A sideboard's back is closed by four panels, each held in a frame of solid teak. This part is one of the three equal boards that are glued side by side into such a panel. The frame's opening is 450 mm wide and 833 mm high, with a groove 10 mm wide and 9 mm deep all round, so the groove floors are 468 mm apart across and 851 mm apart in height. Nothing rests on the panel; at most a plate is pushed against it. The room is dry in winter and damp in summer, and the panel must neither push the frame's joints apart nor slip out of a groove. We need 1,800 boards a year, from stock up to 200 mm wide.

The panel has to change width freely inside a frame that doesn't. I use teak like the frame, with the grain upright, so that nearly all the movement is sideways, and allow 0.7% a year.

Each board is 154.5 mm wide, which makes a panel of 463.5 mm. That leaves 4.5 mm between the groove floors for 3.2 mm of movement. Even pushed fully to one side, the panel still sits 4.5 mm deep in the other groove, more than it can shrink.

Along the grain it hardly moves, so the length of 849.5 mm leaves only 1.5 mm, enough to keep the panel from holding a frame joint open. The thickness of 9.5 mm slides in the 10 mm groove without a rebate round the edge.

The board is therefore a plain rectangle: planed, its edges shot for gluing, and sawn to length.

CAD program (CadQuery, mm):

```python
"""Back board."""

import cadquery as cq

WIDTH = 2040
HEIGHT = 1005
TOP_T, OVERHANG = 22, 20
POST = 46  # corner post's face
UPRIGHT = 36  # face of inner posts, dividers and back uprights
FLOOR_Z = 120
BOARD_T = 20
STRIPS = 3  # boards that are glued edge to edge into each wide panel
SIDE_PLAY, END_PLAY = 0.5, 1.5  # come off a floating panel's thickness and length, so that it never holds a joint open
TENON_T = 10
GROOVE, ROOM = 9, 2.5  # depth of a panel groove, and what stays free at each side for swelling
PANEL_T = TENON_T - SIDE_PLAY
CASE_W = WIDTH - 2 * OVERHANG
CASE_H = HEIGHT - TOP_T
LONG = CASE_W - 2 * POST
BAY = (LONG - 3 * UPRIGHT) / 4
RAIL_H = 50
LEDGE_Z = FLOOR_Z - BOARD_T  # the floors lie on the base frame
WALL_H = CASE_H - RAIL_H - LEDGE_Z  # back and end panels between their rails


def across(opening):
    """A floating panel's size across its grain."""
    return opening + 2 * (GROOVE - ROOM)


def lengthwise(opening):
    return opening + 2 * GROOVE - END_PLAY


x = round(2 * across(BAY) / STRIPS) / 2
y = PANEL_T
z = lengthwise(WALL_H)

board = cq.Workplane("XY").box(x, y, z)

result = board
```
